A lookup chip in a network module gives off 30 W and must stay below 105 °C. Design its heat sink. Datum: the centre of the chip's top; x along the air stream, y across it, z up.

The chip is 40 x 40 mm, and the board has no holes round it for screws or clips. Air arrives at up to 50 °C and 2.6 m/s. The next module's metal underside lies at z = 12.2 and must not be touched. Neighbouring sinks stand at y = -45.7 in front, y = 55.4 behind and x = 40 to the side. The circuit board under the chip carries the weight, so keep it light. We make 20,000 modules a year, with one of these in each.

Height is scarce, so the surface has to come from width. The sink is 88.3 mm across the stream, which leaves 1.5 mm to the sink in front, and 52 mm along it. It is 11 mm high, 1.2 under the next module.

It has 27 fins, 1.2 mm thick at a pitch of 3.35, on a 2 mm base. The gaps are 2.15 mm wide and 9 deep, open enough for an extrusion die. The section is constant, so it is extruded in 6063-T6, sawn to length and anodised black.

The surface is about 0.028 m². In gaps this narrow I reckon with 47 W/m²K, so 30 W needs 30 / (47 × 0.028) = 23 K over the air. The air between the fins warms by about 21 K. Even at the outlet that gives 50 + 21 + 23 = 94 °C. The remaining 11 K must cover the thermal adhesive that holds the sink and the spread of heat through the base, which a test has to confirm.

CAD program (FreeCAD, mm):

```python
"""Long sink."""

import FreeCAD as App
import Part
from FreeCAD import Vector

FIN = 1.2
SINK_BASE = 2
LONG = (52, 27, 3.35, 11)


def make_sink(length, fins, pitch, height):
    width = (fins - 1) * pitch + FIN
    base = Part.makeBox(length, width, SINK_BASE, Vector(-length / 2, -width / 2, 0))
    blades = [
        Part.makeBox(length, FIN, height, Vector(-length / 2, -width / 2 + i * pitch, 0))
        for i in range(fins)
    ]
    sink = base.multiFuse(blades).removeSplitter()
    edges = [
        e
        for e in sink.Edges
        if e.BoundBox.XLength > length / 2 and e.BoundBox.ZMin > SINK_BASE / 2
    ]
    return sink.makeFillet(0.4, edges)


result = make_sink(*LONG)
Part.show(result)
```
